Cover for the spindle, gears and motor on a moving carriage. Coordinates in mm: x along the bed from the spindle housing's middle, y across from the spindle's axis, z from the floor.

- Front wall at x = -157 and rear wall at x = 450 weld inside its ends.
- An angle from x = -125 to -55 welds to the near wall's outside at its foot; two M6 screws hold it down on the carriage plate.
- Gear guard inside: reaches y = -142 and z = 1094, with a square corner where they meet. Motor cables reach y = 291.
- Carriage plate: top at z = 556, underside at 531.5. Its far edge, y = 368, has M5 threads at x = ±80, z = 543.75.
- Cables and hoses cross the near side between x = -20 and 126, z = 566 and 645. The cover must lift off without unplugging them.
- Passes a wall opening that ends at y = 430 and z = 1230, and a fixed 130 square motor centred on y = -240, z = 1130, one flat facing the spindle.
- Dusty air; accelerates at 4 m/s².
- 60 a year.

Two bends turn one 2 mm DC01 sheet into near wall, roof and far wall, so no seam lies on top where dust settles. Laser cutting and bending need no tooling at 60 a year.

The roof is at z = 1105, 9 mm above the gear guard inside. The near wall is at y = -160, its inner face 16 mm from the guard. The bends have a 30 mm outside radius; at the near one this leaves about 26 mm to the fixed motor's flat.

The far wall's outside is at y = 370, so its inner face lies on the carriage plate's edge. It hangs down to z = 534.5, over the two M5 threads but 3 mm short of the plate's underside. The near wall stands on the plate instead.

The cable opening, 185 wide and 214 high, is open at the bottom. The cover can then be lowered over lines that are already connected.

The model, in CadQuery:

```python
"""Housing shell."""

import cadquery as cq

SHEET = 2
GRIND = 0.5  # what a seat loses when it is ground after welding
CLEAR = {3: 3.4, 4: 4.5, 5: 5.5, 6: 6.6, 8: 9, 10: 11, 12: 13.5, 16: 17.5}
SILL = 120
SILL_LOW = 150
SILL_TOP = SILL_LOW + SILL
BEAM_H = 200
BEAM_TOP = SILL_TOP + BEAM_H
THICK_PLATE = 20
PAD_T = THICK_PLATE - GRIND
PAD_TOP = BEAM_TOP + PAD_T
BLOCK_H = 42
SADDLE_LOW, SADDLE_T = PAD_TOP + BLOCK_H, 25 - GRIND
SADDLE_TOP = SADDLE_LOW + SADDLE_T
SADDLE_FAR = 368
EDGE_SCREW_Z = SADDLE_LOW + SADDLE_T / 2
EDGE_SCREWS = (-80, 80)
PEDESTAL_TOP = 800
COVER_LOW = SADDLE_LOW + 3
HOUSING_X, HOUSING_Y, HOUSING_TOP, HOUSING_R = (-157, 450), (-160, SADDLE_FAR + SHEET), 1105, 30

near, far = HOUSING_Y
bend_z = HOUSING_TOP - HOUSING_R

shell = (
    cq.Workplane("YZ", origin=(HOUSING_X[0], 0, 0))
    .moveTo(far, COVER_LOW)
    .lineTo(far, bend_z)
    .tangentArcPoint((far - HOUSING_R, HOUSING_TOP), relative=False)
    .lineTo(near + HOUSING_R, HOUSING_TOP)
    .tangentArcPoint((near, bend_z), relative=False)
    .lineTo(near, SADDLE_TOP)
    .lineTo(near + SHEET, SADDLE_TOP)
    .lineTo(near + SHEET, bend_z)
    .tangentArcPoint((near + HOUSING_R, HOUSING_TOP - SHEET), relative=False)
    .lineTo(far - HOUSING_R, HOUSING_TOP - SHEET)
    .tangentArcPoint((far - SHEET, bend_z), relative=False)
    .lineTo(far - SHEET, COVER_LOW)
    .close()
    .extrude(HOUSING_X[1] - HOUSING_X[0])
)

# cable way
cable_way = (
    cq.Workplane("XY")
    .box(160 + 25, -near, PEDESTAL_TOP - 30 - SADDLE_TOP, centered=False)
    .translate((-25, near, SADDLE_TOP))
)

edge_screws = (
    cq.Workplane("XZ", origin=(0, far, 0))
    .pushPoints([(x, EDGE_SCREW_Z) for x in EDGE_SCREWS])
    .circle(CLEAR[5] / 2)
    .extrude(far)
)

result = shell.cut(cable_way).cut(edge_screws)
```
